In a pressure gauge, a tube's tip moves about 3 mm and must pull round the tail of a toothed sector. This part joins the two.

- It swings on two parallel pivots, each 2.95 mm in diameter with 1.0 mm of length between its shoulders.
- Under tension the pivot axes must stand 21.0 mm apart.
- A hairspring keeps it in tension while the gauge reads, with less than 1 N.
- Total play in each pivot: 0.05 mm at most, since lost motion shows on the dial.
- It must swing freely without oil, from -60 to +60 °C.
- Quantity: 50,000 a year.

With under 1 N to carry, accuracy of the two eyes matters far more than strength. A flat strip of C260 brass, 0.6 mm thick, is pierced and blanked in one stroke. Both eyes are then reamed in one jig to 3.0 mm, which gives the 0.05 mm of play and fixes their spacing.

Because the link is taut while the gauge reads, each pivot bears on the outer side of its eye. The eyes are therefore centred 20.95 mm apart, so that the pivots stand at 21.0 mm.

The eyes are 5 mm across, leaving 1 mm of metal round each hole. The bar between them is 2.4 mm wide. The weakest section, across a hole, sees 1 / (2 × 1 × 0.6) = 0.8 MPa. On a 1.0 mm pivot the 0.6 mm strip keeps 0.4 mm of end play, so it cannot bind.

The model, in build123d:

```python
"""Link. The hairspring keeps it taut, so each pivot bears on the far side of its eye."""

from build123d import *

LINK_L, LINK_T, LINK_W, LINK_HOLE, LINK_PLAY, EYE_D = 21, 0.6, 2.4, 3, 0.05, 5
LINK_EYES = [(LINK_PLAY / 2, 0), (LINK_L - LINK_PLAY / 2, 0)]

with BuildPart() as part:
    with BuildSketch() as outline:
        Rectangle(LINK_L, LINK_W, align=(Align.MIN, Align.CENTER))
        with Locations(LINK_EYES):
            Circle(EYE_D / 2)
            Circle(LINK_HOLE / 2, mode=Mode.SUBTRACT)
        fillet(outline.vertices().filter_by(lambda v: abs(v.Y) > LINK_W / 4), LINK_W / 2)
    extrude(amount=LINK_T)

result = part.part
```
